- Carries the switchgear in a cart's sealed control box and takes heat from two motor controllers, about 100 W each.
- It goes in through a mouth of 688 x 330 mm and lies on the back wall, on four M8 bolts at (±322, ±145) from its centre.
- Units, with centre and screw offsets, all M5:
  - controllers (±130, 30): ±48, ±90
  - contactors (0, 85), (-260, 25): 0, ±48
  - brake contactor (130, -112): ±35, 0
  - fuses (-160, -112), (-110, -112): 0, ±33
  - receiver (-260, -85): ±62, 0
  - rails (0, -70), (255, -90): ±55, 0
- Circuit board (255, 52): six M3 spacers at ±50 and -80, 0, 80.
- Units are changed from the front only.
- 40 a year.

Heat decides the material. The box is sealed, so 200 W must spread over the back wall and from there into the whole box. The back wall alone, 0.24 m2 at about 10 W/m2K, would stand some 85 K above the air around it, too hot for the controllers. All six sides of the box, 700 x 340 x 300 mm, have 1.1 m2; at the 5.5 W/m2K usual for sheet steel cabinets, the air inside stands about 33 K above that outside. The plate runs hotter than that air, so the controllers' temperature at full load must be measured on the first cart. Aluminium 6061 conducts about three times as well as steel, and at 10 mm it carries the heat sideways from under the controllers. The plate stays bare, because paint would lie between it and the parts it cools.

The thickness also gives every M5 hole two diameters of thread. Since nobody can reach behind the plate, all units screw into it from the front: 24 threads of M5, and six of M3 for the board's spacers.

At 670 x 316 mm it passes the mouth with 9 mm to spare at each side and 7 above and below. Four 9 mm holes take the M8 bolts. The outline is laser-cut with 6 mm corners, then the holes are drilled and tapped. It weighs about 5.7 kg, so one person can fit it with the units on.

The model, in CadQuery:

```python
"""Mounting plate."""

import cadquery as cq

PLATE, PLATE_BOLTS = (670, 316, 10), [(s * 322, t * 145) for s in (-1, 1) for t in (-1, 1)]
CONTROLLERS, CONTROLLER_SCREWS = [(-130, 30), (130, 30)], [(s * 48, t * 90) for s in (-1, 1) for t in (-1, 1)]
MAIN_CONTACTOR, PUMP_CONTACTOR, CONTACTOR_SCREWS = (0, 85), (-260, 25), [(0, -48), (0, 48)]
BRAKE_CONTACTOR, BRAKE_CONTACTOR_SCREWS = (130, -112), [(-35, 0), (35, 0)]
PUMP_FUSE, CHARGE_FUSE, FUSE_SCREWS = (-160, -112), (-110, -112), [(0, -33), (0, 33)]
RECEIVER, RECEIVER_SCREWS = (-260, -85), [(-62, 0), (62, 0)]
RAILS = [(0, -70), (255, -90)]
RAIL_SCREWS = [(-55, 0), (55, 0)]
BOARD_AT = (255, 52)
BOARD_SCREWS = [(s * 50, t * 80) for s in (-1, 1) for t in (-1, 0, 1)]
PLATE_TAPS = [(u + a, v + b) for spots, screws in ((CONTROLLERS, CONTROLLER_SCREWS), ([MAIN_CONTACTOR, PUMP_CONTACTOR], CONTACTOR_SCREWS),
                                                   ([BRAKE_CONTACTOR], BRAKE_CONTACTOR_SCREWS), ([PUMP_FUSE, CHARGE_FUSE], FUSE_SCREWS), ([RECEIVER], RECEIVER_SCREWS),
                                                   (RAILS, RAIL_SCREWS)) for u, v in spots for a, b in screws]
BOARD_TAPS = [(BOARD_AT[0] + a, BOARD_AT[1] + b) for a, b in BOARD_SCREWS]
CLEAR = {3: 3.4, 4: 4.5, 5: 5.5, 6: 6.6, 8: 9, 10: 11, 12: 13.5, 16: 17.5, 20: 22, 24: 26}

# also the controllers' heat spreader
plate = cq.Workplane("XY").box(*PLATE, centered=(True, True, False)).edges("|Z").fillet(6)
for d, spots in ((CLEAR[8], PLATE_BOLTS), (5, PLATE_TAPS), (3, BOARD_TAPS)):
    plate = plate.cut(cq.Workplane("XY").pushPoints(spots).circle(d / 2).extrude(PLATE[2]))

result = plate
```
